This surface rolls a 2.2 m model glider and also rises as part of its landing brake: 25° up and 15° down, under an air load of about 7 N. Measured from the centre plane and aft from the hinge line, it fills the wing's trailing edge between the flap's end at 400 mm and the fixed tip at 1,036.5, where the wing reaches 51 mm aft at the inner end and 45 at the outer, and is 14 to 10.5 mm thick at the hinge. Three pinned hinges with 3 mm shanks, 16 mm long, stand at 450, 700 and 980, a 2 mm thick control horn attaches below at 609.5 with its foot from 6 to 17 mm aft, and 3,000 are needed a year.

It has to be light and continue the wing's section, so I mould it in foam, from 402 to 1,035 mm. The trailing edge is 3 mm thick.

The front face is bevelled from the hinge line, 14° above and 9° below. With the same bevels on the wing, the gap opens 28° above and 18° below, enough for 25° up and 15° down. At the hinge line the face stands back only 0.5 mm, which keeps the slit narrow.

Foam alone would bend between hinges that stand up to 280 mm apart, with the horn pushing between two of them. A carbon strip, 1 × 3 × 590 mm, goes into a slot from below, 22 mm behind the hinge line. On edge it is nine times as stiff as laid flat.

The hinges sit in small notches, and their holes are drilled in a jig. The horn gets a flat seat and a slot for its foot.

The model, in FreeCAD:

```python
"""Left aileron."""

import math

import FreeCAD as App
import Part
from FreeCAD import Vector

GAP = 0.1
WING = [(0, -166, 55, 25.5, 3.2), (54, -164, 54, 25, 3.2), (650, -144, 49, 22, 2.8), (900, -128, 46, 18.5, 2.2), (1000, -115, 45, 16, 1.6),
        (1040, -101, 45, 14.5, 1.2), (1075, -76, 45, 11.5, 0.6), (1095, -45, 44, 8, 0.2), (1103, -16, 40, 4.5, 0)]
WING_STATIONS = [*range(54, 900, 70), 945, 985, 1015, 1040, 1060, 1076, 1088, 1097, 1103]
EDGE_T = 3  # trailing edges
AILERON_SPAN = (402, 1035)
HINGE_GAP = 0.5
AILERON_BEVEL = (14, 9)
AILERON_HINGES = (450, 700, 980)
STRIP_T, STRIP_H = 1, 3  # carbon strips on edge
LONG_STRIP = 590
AILERON_STRIP = (425, 22, 0.3)
ARM_T = 2
ARM_Z = 3.5
HORN_T = 2
HORN_SEAT = -3.5
HORN_FOOT = (6, 17, 1)
HORN_FLANGE = (14, 4.5, 20.5, 1.5)
AILERON_SERVO = (612, -97, -6.7, 20)
BLISTER_X = 7  # from the servo's top
HINGE_D = 3
HINGE_L = 16
HINGE_NOTCH = (5.2, 7)


def tan(degrees):
    return math.tan(math.radians(degrees))


def row_at(rows, x):
    """The row at x, on curves that pass through the given rows and never overshoot them."""
    rates = [[(v - u) / (b[0] - a[0]) for u, v in zip(a, b)] for a, b in zip(rows, rows[1:])]
    slopes = [rates[0], *([2 * p * q / (p + q) if p * q > 0 else 0 for p, q in zip(a, b)] for a, b in zip(rates, rates[1:])), rates[-1]]
    k = min(max(sum(r[0] <= x for r in rows) - 1, 0), len(rows) - 2)
    h = rows[k + 1][0] - rows[k][0]
    t = (x - rows[k][0]) / h
    return [(1 + 2 * t) * (1 - t) ** 2 * a + t * (1 - t) ** 2 * h * p + t * t * (3 - 2 * t) * b + t * t * (t - 1) * h * q
            for a, b, p, q in zip(rows[k], rows[k + 1], slopes[k], slopes[k + 1])]


def block(x0, x1, y0, y1, z0, z1):
    return Part.makeBox(x1 - x0, y1 - y0, z1 - z0, Vector(x0, y0, z0))


def drilled(at, along, d, depth):
    """A drilled hole with its point."""
    r = d / 2
    shank = Part.makeCylinder(r, depth + 0.5, at - along * 0.5, along)
    point = Part.makeCone(r, 0, r / tan(59), at + along * depth, along)
    return shank.fuse(point)


def ordinates(row, y):
    """Underside and top of a flying surface's section at y: four-digit thickness on a mean line that ends at the hinge."""
    _, front, rear, thick, camber = row
    s, u = max((y - front) / (rear - front), 0), max(1 - y / front, 0) if front < 0 and y < 0 else 1
    half = 5 * (thick - 0.3 * EDGE_T) * (0.2969 * s ** 0.5 - 0.126 * s - 0.3516 * s ** 2 + 0.2843 * s ** 3 - 0.1036 * s ** 4) + s * EDGE_T / 2
    mean = camber * 6.75 * u * (1 - u) ** 2
    return mean - half, mean + half


def foil(rows, x):
    """The section at x."""
    row = row_at(rows, x)
    _, front, rear, _, _ = row
    shares = [1 - math.cos(math.radians(9 * k)) for k in range(11)]
    ys = [front + (rear - front) * s for s in shares]
    lower = [Vector(x, y, ordinates(row, y)[0]) for y in ys]
    upper = [Vector(x, y, ordinates(row, y)[1]) for y in ys]
    curve = Part.BSplineCurve()
    curve.interpolate(Points=lower[:0:-1] + upper, Parameters=[float(k) for k in range(21)])
    return Part.Wire([curve.toShape(), Part.LineSegment(upper[-1], lower[-1]).toShape()])


def skin(rows, stations):
    return Part.makeLoft([foil(rows, x) for x in stations], True, False, False, 8)


def behind(start, end, bevel):
    """A control surface's room, bevelled above and below the hinge line."""
    reach = 20
    corners = [(HINGE_GAP + reach * tan(bevel[1]), -reach), (100, -reach), (100, reach),
               (HINGE_GAP + reach * tan(bevel[0]), reach), (HINGE_GAP, 0)]
    points = [Vector(start, y, z) for y, z in corners]
    return Part.Face(Part.makePolygon(points + points[:1])).extrude(Vector(end - start, 0, 0))


def hinge_notches(stations):
    w, l = HINGE_NOTCH
    return [block(x - w / 2, x + w / 2, -l / 2, l / 2, -20, 20) for x in stations]


def hinge_holes(stations):
    """The holes for the hinges' shanks."""
    return [drilled(Vector(x, HINGE_NOTCH[1] / 2, 0), Vector(0, 1, 0), HINGE_D, HINGE_L - HINGE_NOTCH[1] / 2) for x in stations]


def horn_seat(x):
    w, front, rear, _ = HORN_FLANGE
    return [block(x - w / 2 - GAP, x + w / 2 + GAP, -1, rear + GAP, -20, HORN_SEAT),
            block(x - HORN_T / 2 - GAP / 2, x + HORN_T / 2 + GAP / 2, HORN_FOOT[0] - GAP, HORN_FOOT[1] + GAP, -20, HORN_FOOT[2] + GAP)]


def strip_place(rows, at, length):
    """A strip lies just under the lower skin; its origin is the middle of its outer edge."""
    x, y, sunk = at
    inner, outer = (ordinates(row_at(rows, s), y)[0] + sunk for s in (x, x + length))
    return App.Placement(Vector(x + length / 2, y, (inner + outer) / 2),
                         App.Rotation(Vector(0, 1, 0), -math.degrees(math.atan2(outer - inner, length))))


def strip_slot(rows, at, length):
    slot = block(-length / 2 - 0.5, length / 2 + 0.5, -(STRIP_T + GAP) / 2, (STRIP_T + GAP) / 2, -10, STRIP_H)
    return slot.transformed(strip_place(rows, at, length).toMatrix())


def horn_x(servo):
    """The horn stands in line with the servo's arm."""
    return servo[0] - BLISTER_X + ARM_Z + ARM_T / 2


aileron = skin(WING, WING_STATIONS)
aileron = aileron.common(behind(*AILERON_SPAN, AILERON_BEVEL))
aileron = aileron.cut(hinge_notches(AILERON_HINGES))
aileron = aileron.cut(horn_seat(horn_x(AILERON_SERVO)))
aileron = aileron.cut(strip_slot(WING, AILERON_STRIP, LONG_STRIP))
aileron = aileron.cut(hinge_holes(AILERON_HINGES))

result = aileron.removeSplitter()
Part.show(result)
```
